- Rear cover of a robot's spring balancer, a cylinder in which a piston is pushed backward by two coil springs.
- Datum: the cylinder's rear face, a ring 312 mm inside and 350 mm outside.
- The piston comes out past this face: 292 mm across to 18 mm behind it, 140 mm across to 32 mm, and its nut, 36 mm across flats, to 61 mm.
- In service the rod's pin holds the piston, and the cover only keeps chips out.
- When that pin is changed, the springs press back with 7.5 kN. The fitter then has to push the piston forward a few millimetres, from behind, and hold it there.
- Air must pass as the piston moves.
- Ten a year; simple tooling is affordable.

Chip guard most days, spring retainer on the day the pin is changed: the second job sets the strength. Twelve M8 screws on a 331 mm circle share 7.5 kN at 625 N each.

The piston's parts step inward as they reach back, so the lid is a shallow dome. Its inside lies 64 mm behind the face at the middle, 3 mm clear of the nut. The crown is 10 mm thick, which gives full threads to three M10 holes on a 70 mm circle. Jacking screws in them press on the piston's flat beside the nut, with 2.5 kN each. Left open, the same holes let the air through.

A round dome with one open side lifts cleanly off a plain pattern, so ductile iron in sand is cheap here. The recesses for the screw heads open to the edge and have 2° of draft. Only the rim and the seats under the twelve screw heads are faced.

The model, in CadQuery:

```python
"""Balancer lid. The cylinder's axis is x; its rear face, the datum, lies at x = -235, and the lid reaches back from there toward -x."""

import cadquery as cq

STOCK = 3  # on cast faces that are machined
DRAFT = 2  # degrees, on the covers that are moulded from a pattern

SHELL_R = 175
SHELL_BACK = -235
LID_PROFILE = ((155, SHELL_BACK + STOCK), (SHELL_R, SHELL_BACK + STOCK), (SHELL_R - 1, SHELL_BACK - 24, 16), (95, SHELL_BACK - 74, 200), (0, SHELL_BACK - 74),
               (0, SHELL_BACK - 64), (93, SHELL_BACK - 64, 180), (154, SHELL_BACK - 26, 10))
SCREW_LEVEL = SHELL_BACK - 13


def cast_balancer_lid():
    points = [(corner[1], corner[0]) for corner in LID_PROFILE]
    profile = cq.Sketch().polygon([*points, points[0]])
    for r, level, *radius in LID_PROFILE:
        if radius:
            profile = profile.reset().vertices(cq.selectors.NearestToPointSelector((level, r, 0))).fillet(radius[0])
    lid = cq.Workplane("XY").placeSketch(profile.reset()).revolve(360, (0, 0, 0), (1, 0, 0))

    pockets = cq.Sketch().parray(SHELL_R - 2, 15, 360, 12).rect(30, 15).reset().vertices().fillet(7).reset()
    return lid.cut(
        cq.Workplane("ZY", origin=(SCREW_LEVEL - STOCK, 0, 0))
        .placeSketch(pockets)
        .extrude(SCREW_LEVEL - STOCK - (SHELL_BACK - 74), taper=-DRAFT)
    )


blank = cast_balancer_lid()

piece = blank.cut(cq.Workplane("YZ", origin=(SHELL_BACK, 0, 0)).circle(SHELL_R + 3).extrude(STOCK + 1))

# tapped for the screws that jack the piston while the crank pin is changed
piece = (
    piece.copyWorkplane(cq.Workplane("ZY", origin=(SHELL_BACK - 85, 0, 0)))
    .polarArray(70 / 2, 0, 360, 3)
    .hole(10)
)

piece = (
    piece.copyWorkplane(cq.Workplane("ZY", origin=(SCREW_LEVEL - 4, 0, 0)))
    .polarArray(331 / 2, 15, 360, 12)
    .cboreHole(9, 14, 4)
)

result = piece
```
